The last minute of an angle on a dividing head is set by nudging its handwheel, not by cranking it. For this the wheel needs a fixed hold for a fingertip, a quarter turn round from its revolving crank handle.

- Place: on the flat front face of the wheel's cast iron rim, 48.5 mm from the wheel's centre.
- The rim has a blind hole there, square to the face, tapped M8 for a depth of 13 mm.
- The flat leaves room for 20 mm of diameter round the hole.
- It must stand at least 20 mm above the face, so that a finger finds it without looking.
- It may be grabbed in place of the handle: allow 100 N sideways, anywhere up to its tip.
- It sweeps round with the wheel at up to 120 rpm, so it must have no edge that hurts a hand.
- It is handled with wet, oily fingers, among coolant and chips.
- 600 are needed a year.

Nothing here has to revolve, so the peg and its M8 thread are one piece, turned from free-cutting steel bar and satin chrome plated against coolant.

The threaded shank is 12 mm long in a hole tapped 13 mm deep, so the shoulder meets the rim before the thread runs out. A groove 2.5 mm wide and 6 mm in diameter under the shoulder gives the threading tool its run-out and lets the shoulder sit flat. The 18 mm shoulder stays within the rim's flat.

That groove is the weakest section. With 100 N at the tip, 27.5 mm from its far end, and no help counted from the shoulder, the bending stress is 32 × 100 × 27.5 / (π × 6³) = 130 MPa, which the steel carries without yielding.

The peg stands 25 mm high. Its lower part is straight, for a finger to push on. Above that it tapers, through a 25 mm radius, and the end is rounded to 3 mm, so a hand that meets it while the wheel spins finds no sharp edge.

The part in CadQuery (millimetres):

```python
"""Finger peg."""

import cadquery as cq

GRIP_M = 8
PEG_D, PEG_L, PEG_END, PEG_IN = 18, 25, 7, 12
PITCH = {4: 0.7, 5: 0.8, 6: 1, 8: 1.25, 10: 1.5}  # ISO 261


def relief(m, pitch):
    """Diameter and width of the groove in which a thread runs out."""
    return m - 1.6 * pitch, 2 * pitch


def corner(x, y):
    return cq.selectors.NearestToPointSelector((x, y, 0))


def peg_section():
    """The half section of the peg, with the thread's run-out groove at the shoulder."""
    relief_d, relief_w = relief(GRIP_M, PITCH[GRIP_M])
    return (
        cq.Sketch()
        .polygon([
            (0, -PEG_IN),
            (GRIP_M / 2, -PEG_IN),
            (GRIP_M / 2, -relief_w),
            (relief_d / 2, -relief_w),
            (relief_d / 2, 0),
            (PEG_D / 2, 0),
            (PEG_D / 2, PEG_L * 0.6),
            (PEG_END / 2, PEG_L),
            (0, PEG_L),
            (0, -PEG_IN),
        ])
        .vertices(corner(GRIP_M / 2, -PEG_IN)).chamfer(0.8).reset()
        .vertices(corner(PEG_D / 2, 0)).chamfer(0.5).reset()
        .vertices(corner(PEG_D / 2, PEG_L * 0.6)).fillet(25).reset()
        .vertices(corner(PEG_END / 2, PEG_L)).fillet(3).reset()
    )


result = cq.Workplane("XZ").placeSketch(peg_section()).revolve(360, (0, 0, 0), (0, 1, 0))
```
